Body of a small hobby servo, holding motor, sensor and gear axes. Millimetres; z from the servo's underside, x from its middle.
- Fits a 23.5 x 12.5 opening; meets the cover at z 5.8, the lid at 16.4.
- Motor from below at x -6.05: can 10 across, 8 over flats (along x), face at z 14.6, boss 3.6 x 0.7. Its 3.22 pinion passes through.
- Sensor at x 5.65, face z 14.6: body 8 x 3.2, bush 3.4, two hooks 1.8 wide at y ±3.3, catching at z 15.8.
- Gear pin, 1 mm, x -0.2, foot z 12.7; 10 N sideways.
- 9.7 mm gears: one stands on z 15.7 at the pin, one runs on z 17.25 at the sensor.
- Lid room 21.2 x 10.2, bosses R1.4 round the screws. Cover walls 1.15, rebated 0.7 deep.
- Hold down a board, top z 4.85.
- Screws 1.2, at ±10.1, ±4.55.
- 100,000 a year; no side cores.

Everything enters from above or below, so one PC-ABS moulding with draft along z can hold it all without side cores.

- **Deck:** 1.1 thick, from z 14.6 to 15.7, so the sensor's hooks catch with 0.1 to spare. Their slots are 1.15 wide, which lets the heads tilt as they pass.
- **Motor:** a drafted pocket leads the can into a straight seat 3 long. Small ribs bite 0.05 and still grip if the seat comes out wide. The boss hole is 3.62, so the pinion passes.
- **Gear pin:** a boss under the deck makes its seat 3 deep, against the side load.
- **Upper gear:** a rest rises to z 17.25, cut away beside the lower gear.
- **Joints:** a 0.6 rim centres the lid. Its sides stand 9.0 apart inside, less than the 9.7 gear, so it is open there. Lips 0.5 deep enter the cover.
- **Board:** four fingers end 0.15 above it, just clear of the cover's walls. That play would leave a slot only 0.05 wide and 0.5 deep between each finger and the lip beside it, and steel that thin won't last in a mould. So finger and lip are one down to z 5.3, where the lip ends; the cover's rebate leaves room for it.

The part in CadQuery (millimetres):

```python
"""Middle case."""

import math
import cadquery as cq

CASE_L, CASE_W, CORNER_R = 23.2, 12.2, 1.0
WALL, LOWER_WALL, DRAFT = 1.0, 1.15, 0.6
LOWER_SEAM = 5.8
UPPER_SEAM = 16.4
EDGE_R = 0.2
FIT = 0.05  # play a side between mouldings
CRUSH, CRUSH_D = 0.05, 0.6  # half-round ribs that grip motor and sensor: their bite and size
DECK_TOP = 15.7
DECK_UNDER = 14.6
RIM_H, RIM_T, RIM_GAP = 0.6, 0.6, 6.4  # the rim that centres the lid, without play; it is open beside wheel A
LIP_H, LIP_T, LIP_SIDE, LIP_END = 0.5, 0.55, 16, 5.2  # stepped joint of the bottom cover
RIB_T, RIB_Y, RIB_X = 1.2, 4.05, (2.4, 7.0)  # ribs that guide the sensor and trap the board
FINGER_W, FINGER_T = 0.95, 0.7  # the ribs' ends, over the board
SCREW_X, SCREW_Y, BOSS_R, LID_BOSS_R = 10.1, 4.55, 1.6, 1.4
SCREW_CLEAR = 1.3
SCREWS = [(i * SCREW_X, j * SCREW_Y) for i in (-1, 1) for j in (-1, 1)]
MODULE = 0.3
PINION_TEETH = 8
WHEEL_TEETH = 31
CENTRES = MODULE * (PINION_TEETH + WHEEL_TEETH) / 2
OUTPUT_X = 5.65
PIN_X = OUTPUT_X - CENTRES
MOTOR_X = PIN_X - CENTRES
GEAR_PIN_D = 1.0
GEAR_PIN_Z = 12.7
PIN_TIGHT = 0.01
WHEEL_FACE = 1.0
WHEEL_GAP = 0.35
NOSE_L = 0.2
WHEEL_B_Z = DECK_TOP + NOSE_L + WHEEL_FACE + WHEEL_GAP
REST_D, REST_W = 6.0, 5.0  # wheel B runs on this rest, which takes a push on the horn past the sensor
WHEEL_ROOM_D = 10.15
MOTOR_D = 10
MOTOR_FLATS = 8
MOTOR_BOSS_D = 3.6
MOTOR_SEAT_L, MOTOR_TIGHT, MOTOR_LEAD = 3.0, 0.02, 0.08
PINS_MEET = DECK_UNDER - MOTOR_SEAT_L  # where the screws' holes are narrowest
POT_W = 8.0
POT_H = 3.2
POT_BUSH_D = 3.4
HOOK_Y = 3.3
HOOK_W = 1.8
HOOK_T = 0.6
PILOTS, PILOT_PLAY = ((MOTOR_X, MOTOR_BOSS_D), (OUTPUT_X, POT_BUSH_D)), 0.01  # motor and sensor centre in the deck
BOARD_Z = 4.05
BOARD_T = 0.8
BOARD_GAP = 0.15


def level(z, x=0):
    return cq.Workplane("XY", origin=(x, 0, z))


def inside(start, end, wall=LOWER_WALL, boss=BOSS_R, draft=DRAFT):
    """The room between the walls and the four screw bosses, narrowing from height start up to end."""
    more = (end - start) * math.tan(math.radians(draft))  # the bosses widen as the room narrows
    side = 4 * boss + 2 * more
    corner = cq.Sketch().rect(side, side).vertices().fillet(boss + more)
    bosses = (
        level(end)
        .rarray(2 * (SCREW_X + boss), 2 * (SCREW_Y + boss), 2, 2)
        .placeSketch(corner)
        .extrude(start - end, taper=draft)
    )
    return level(start).rect(CASE_L - 2 * wall, CASE_W - 2 * wall).extrude(end - start, taper=draft).cut(bosses)


def motor(start, end, more=0.0, draft=DRAFT):
    """The motor's round can with its two flats, narrowing from height start to end."""
    flats = level(start, MOTOR_X).rect(MOTOR_FLATS + 2 * more, 2 * MOTOR_D).extrude(end - start, taper=draft)
    return level(start, MOTOR_X).circle(MOTOR_D / 2 + more).extrude(end - start, taper=draft).intersect(flats)


def pocket(start, end, draft=DRAFT):
    """The motor's pocket; the two screws beside it run in open channels."""
    room = motor(start, end, MOTOR_LEAD, draft)
    width = SCREW_CLEAR + EDGE_R
    for x, y in SCREWS[:2]:
        towards_motor = cq.Plane((x, y, start), (MOTOR_X - x, -y, 0), (0, 0, 1))
        room = room.union(
            cq.Workplane(towards_motor)
            .center(WALL, 0)
            .slot2D(2 * WALL + width, width)
            .extrude(end - start, taper=draft)
        )
    return room


flare = math.tan(math.radians(DRAFT))

case = (
    level(LOWER_SEAM)
    .placeSketch(cq.Sketch().rect(CASE_L, CASE_W).vertices().fillet(CORNER_R))
    .extrude(UPPER_SEAM - LOWER_SEAM, taper=DRAFT)
)

# The rim enters the top case, and the deck lies sunk within it
rim = inside(UPPER_SEAM, UPPER_SEAM + RIM_H, WALL, LID_BOSS_R).faces(">Z").edges().chamfer(EDGE_R)
case = (
    case.union(rim)
    .cut(level(UPPER_SEAM, PIN_X).rect(RIM_GAP, CASE_W).extrude(RIM_H))
    .cut(inside(DECK_TOP, UPPER_SEAM + RIM_H, WALL + RIM_T, LID_BOSS_R + RIM_T, draft=0))
    .cut(level(DECK_TOP, PIN_X).circle(WHEEL_ROOM_D / 2).extrude(UPPER_SEAM + RIM_H - DECK_TOP))
)

# Rest for wheel B, clear of wheel A and the sensor's hooks
rest_h = WHEEL_B_Z - DECK_TOP
rest = (
    level(DECK_TOP, OUTPUT_X)
    .circle(REST_D / 2)
    .extrude(rest_h)
    .intersect(level(DECK_TOP, OUTPUT_X).rect(REST_D, REST_W).extrude(rest_h))
    .cut(level(DECK_TOP, PIN_X).circle(WHEEL_ROOM_D / 2).extrude(rest_h))
)
case = case.union(rest)

# The lips enter the bottom cover: both sides and the motor's end
lips = (
    level(LOWER_SEAM)
    .rarray(1, CASE_W - 2 * LOWER_WALL + LIP_T, 1, 2)
    .rect(LIP_SIDE, LIP_T)
    .extrude(-LIP_H)
    .union(level(LOWER_SEAM, LOWER_WALL - CASE_L / 2 - LIP_T / 2).rect(LIP_T, LIP_END).extrude(-LIP_H))
    .cut(pocket(LOWER_SEAM, LOWER_SEAM - LIP_H, draft=0))
)
case = case.union(lips)

# Motor pocket: a drafted lead, and a straight seat that grips the can, with ribs for when it comes out wide
seat = (
    motor(DECK_UNDER, DECK_UNDER - MOTOR_SEAT_L, -MOTOR_TIGHT, draft=0)
    .cut(
        level(DECK_UNDER, MOTOR_X)
        .rarray(MOTOR_FLATS + CRUSH_D - 2 * CRUSH, MOTOR_FLATS / 2, 2, 2)
        .circle(CRUSH_D / 2)
        .extrude(-MOTOR_SEAT_L)
    )
    .cut(
        level(DECK_UNDER, MOTOR_X)
        .rarray(1, MOTOR_D + CRUSH_D - 2 * CRUSH, 1, 2)
        .circle(CRUSH_D / 2)
        .extrude(-MOTOR_SEAT_L)
    )
)
case = case.cut(pocket(LOWER_SEAM, DECK_UNDER - MOTOR_SEAT_L)).cut(seat)

# Room for the sensor, behind a partition that follows the motor
partition = motor(DECK_UNDER, LOWER_SEAM, LOWER_WALL + flare * (DECK_UNDER - LOWER_SEAM))
case = case.cut(inside(LOWER_SEAM, DECK_UNDER).cut(partition))

# Its guide ribs, two ribs that grip it against turning, and the gear pin's boss
ribs = (
    level(DECK_UNDER)
    .pushPoints([(x, j * (RIB_Y + RIB_T / 2)) for x in RIB_X for j in (-1, 1)])
    .rect(RIB_T, RIB_T)
    .extrude(LOWER_SEAM - DECK_UNDER, taper=DRAFT)
)
grips = (
    level(DECK_UNDER, RIB_X[0])
    .rarray(1, POT_W + CRUSH_D - 2 * CRUSH, 1, 2)
    .circle(CRUSH_D / 2)
    .extrude(-(POT_H - EDGE_R))
)
fingers = (
    level(LOWER_SEAM)
    .pushPoints([(x, j * (CASE_W / 2 - LOWER_WALL - FIT - FINGER_T / 2)) for x in RIB_X for j in (-1, 1)])
    .rect(FINGER_W, FINGER_T)
    .extrude(-(LOWER_SEAM - BOARD_Z - BOARD_T - BOARD_GAP))
)
# joins finger and lip: a slot between them would be too thin to mould
joins = (
    level(LOWER_SEAM)
    .pushPoints([(x, j * (CASE_W / 2 - LOWER_WALL)) for x in RIB_X for j in (-1, 1)])
    .rect(FINGER_W, FINGER_T)
    .extrude(-LIP_H)
)
pin_boss = level(DECK_UNDER, PIN_X).circle(GEAR_PIN_D / 2 + WALL).extrude(-(DECK_UNDER - GEAR_PIN_Z + WALL))
case = case.union(ribs).union(grips).union(fingers).union(joins).union(pin_boss)

# Holes for the gear pin, the motor's boss, the sensor's bush and hooks, and the screws
case = case.cut(level(DECK_TOP, PIN_X).circle((GEAR_PIN_D - PIN_TIGHT) / 2).extrude(GEAR_PIN_Z - DECK_TOP))
underside = cq.Workplane(cq.Plane((0, 0, DECK_UNDER), (1, 0, 0), (0, 0, -1)))
for x, d in PILOTS:
    case = (
        case.copyWorkplane(underside)
        .pushPoints([(x, 0)])
        .cskHole(d + 2 * PILOT_PLAY, d + 2 * EDGE_R, 60, WHEEL_B_Z - DECK_UNDER)
    )

# The hooks' slots reach in to the rest's sides, so that the heads can tilt as they pass
hook_slots = (
    level(DECK_UNDER, OUTPUT_X)
    .rect(HOOK_W + 2 * FIT, 2 * HOOK_Y + HOOK_T + 2 * FIT)
    .extrude(DECK_TOP - DECK_UNDER)
    .cut(level(DECK_UNDER, OUTPUT_X).rect(HOOK_W + 2 * FIT, REST_W).extrude(DECK_TOP - DECK_UNDER))
)
case = case.cut(hook_slots)

upper_holes = (
    level(UPPER_SEAM)
    .pushPoints(SCREWS)
    .circle(SCREW_CLEAR / 2 + flare * (UPPER_SEAM - PINS_MEET))
    .extrude(PINS_MEET - UPPER_SEAM, taper=DRAFT)
)
lower_holes = (
    level(LOWER_SEAM)
    .pushPoints(SCREWS[2:])
    .circle(SCREW_CLEAR / 2 + flare * (PINS_MEET - LOWER_SEAM))
    .extrude(PINS_MEET - LOWER_SEAM, taper=DRAFT)
)
case = case.cut(upper_holes).cut(lower_holes)

result = case
```
